The thigh of a walking machine is two flat bars lapped face to face, and a hand wheel on an M6 screw sets its length. We need the piece on the lower bar that the wheel pushes against.

Take the plane where the bars touch as zero. The lower bar is 20 mm thick. Its top end has two M4 threads, 11 mm back from that plane and 14 mm apart. The M6 screw runs 10 mm beyond the plane, in a window 26 mm wide through the upper bar, which is also 20 mm thick; nothing may stand out of its far side. The wheel's hub is 12 mm across, and a nut locks from below.

If the lap's clamping slips, the full 1,250 N presses down here. Six a year.

The piece is a small flat bracket, screwed to the end of the lower bar and reaching into the window. It is 24 mm wide, which leaves 1 mm on each side, and 36 mm long: 18 mm lie over the lower bar and 18 mm reach into the window, ending 2 mm short of the upper bar's far side.

The screw stands 10 mm out from the supporting edge. With 1,250 N there, the bending moment is 12.5 N m; at 6 mm thickness the 24 mm section sees 12,500 / (24 × 6² / 6) = 87 MPa. Aluminium 6061-T6 takes that easily.

It is laser-cut from 6 mm plate. The two 4.5 mm holes and the 6.6 mm one are plain clearance holes, so the screw finds its own line.

CAD program (build123d, mm):

```python
"""Adjuster lug. The bars touch at x = 236, with the upper bar on the +x side; the lower bar's top end lies at z = -190."""

import math
from build123d import *

CLEARANCE = {2: 2.4, 2.5: 2.9, 3: 3.4, 4: 4.5, 5: 5.5, 6: 6.6, 8: 9}
CUT = Mode.SUBTRACT


def rectangle(u0, u1, v0, v1, r=0):
    return [(u0, v0, r), (u1, v0, r), (u1, v1, r), (u0, v1, r)]


def spot(axis, u, v, w):
    """The point (u, v) across an axis, at w along it: (y, z) across x, (x, z) across y, (x, y) across z."""
    return Vector({"x": (w, u, v), "y": (u, w, v), "z": (u, v, w)}[axis])


def sketch(corners, axis="z", w=0):
    """A face from corners (u, v); a third figure is a corner's radius or, if negative, its chamfer."""
    points = [spot(axis, c[0], c[1], w) for c in corners]
    ends, edges = [], []
    for k, (p, corner) in enumerate(zip(points, corners)):
        size = corner[2] if len(corner) > 2 else 0
        back, on = (points[k - 1] - p).normalized(), (points[(k + 1) % len(points)] - p).normalized()
        half = math.radians(back.get_angle(on)) / 2
        reach = size / math.tan(half) if size > 0 else -size
        ends.append((p + back * reach, p + (back + on).normalized() * (size / math.sin(half) - size) if size > 0 else None, p + on * reach))
    for k, (start, middle, end) in enumerate(ends):
        if (start - ends[k - 1][2]).length > 1e-6:
            edges.append(Edge.make_line(ends[k - 1][2], start))
        if (end - start).length > 1e-6:
            edges.append(Edge.make_line(start, end) if middle is None else Edge.make_three_point_arc(start, middle, end))
    return Face(Wire(edges))


def slab(corners, axis, w0, w1, mode=Mode.ADD):
    """An outline extruded along an axis."""
    extrude(sketch(corners, axis, w0), amount=abs(w1 - w0), dir=spot(axis, 0, 0, w1 - w0).normalized(), mode=mode)


def rounds(profile, axis, spots, w, way, mode):
    """A profile (r, depth) revolved at each spot, from w along the axis."""
    tool = Solid.revolve(sketch(profile, "y"), 360, Axis.Z)
    add([tool.moved(Plane(spot(axis, u, v, w), z_dir=spot(axis, 0, 0, way)).location) for u, v in spots], mode=mode)


def bore(d, axis, spots, w0, w1, lead=0):
    """A through or flat-bottomed hole, with a lead-in chamfer at w0."""
    r, depth = d / 2, abs(w1 - w0)
    rounds([(0, 0), *([(r + lead, 0), (r, lead)] if lead else [(r, 0)]), (r, depth), (0, depth)], axis, spots, w0, w1 - w0, CUT)


def cleared(size, axis, spots, w0, w1):
    bore(CLEARANCE[size], axis, spots, w0, w1)


UPPER_X = (236, 256)
LOWER_X = (216, 236)
LOWER_END = -190
ADJUSTER_X = sum(UPPER_X) / 2
LUG_T = 6
LUG_FEET = [(sum(LOWER_X) / 2 - 1, y) for y in (-7, 7)]

with BuildPart() as lug:
    slab(rectangle(LOWER_X[0] + 2, UPPER_X[1] - 2, -12, 12, 3), "z", LOWER_END, LOWER_END + LUG_T)
    cleared(4, "z", LUG_FEET, LOWER_END, LOWER_END + LUG_T)
    cleared(6, "z", [(ADJUSTER_X, 0)], LOWER_END, LOWER_END + LUG_T)

result = lug.part
```
